- Serves in two places in a corkscrew's handle: as the pivot of the worm, and as the stop on which the shut blade rests.
- Datum: the middle of an open slot 2.5 mm wide between two steel plates, each 1.2 mm thick.
- The worm's tang, 2.4 mm thick and 4.4 mm wide, turns on the rivet and must stay free.
- No spacer fills the slot here, so fastening must not squeeze the plates together.
- Both ends must lie flush with the plates' outer faces, 2.45 mm from the datum. Holes are made to suit.
- Load: 400 N from the cork, across the rivet at mid-slot.
- 200,000 a year, two in each tool. Wine and damp.

Setting a plain rivet across an empty slot would pull the plates in and pinch the tang. This one has a shoulder that stands on the inside of the lower plate and takes the blow.

The shank is 2.5 mm and leaves about 0.9 mm of steel on each side in the worm's tang. The tenon through the lower plate is 2 mm. In shear it is the weakest section: 200 N on 3.14 mm² gives 64 MPa. Bending in the shank is higher, 200 N × 1.25 mm / 1.53 mm³ = 163 MPa.

I make it of 304 stainless wire, cold-headed, because the tenon must spread without cracking. The upper end has a 90° head, 3.5 mm across; the tenon is spread into a cone of 3 mm. Both are 0.5 mm deep and flush.

The model, in OpenSCAD:

```openscad
// Shoulder rivet.

$fn = 96;

slot = 2.5; // between the two plates
liner_t = 1.2;
core = slot / 2 + liner_t;
sink = 0.5; // depth of the 90 degree heads that lie flush in the plates
pivot_d = 2.5;
pivot_tenon_d = 2.0; // the shoulder takes the blow, so the slot stays open

profile = [
    [0, -core],
    [pivot_tenon_d / 2 + sink, -core],
    [pivot_tenon_d / 2, -(core - sink)],
    [pivot_tenon_d / 2, -slot / 2],
    [pivot_d / 2, -slot / 2],
    [pivot_d / 2, core - sink],
    [pivot_d / 2 + sink, core],
    [0, core],
];

rotate_extrude() polygon(profile);
```
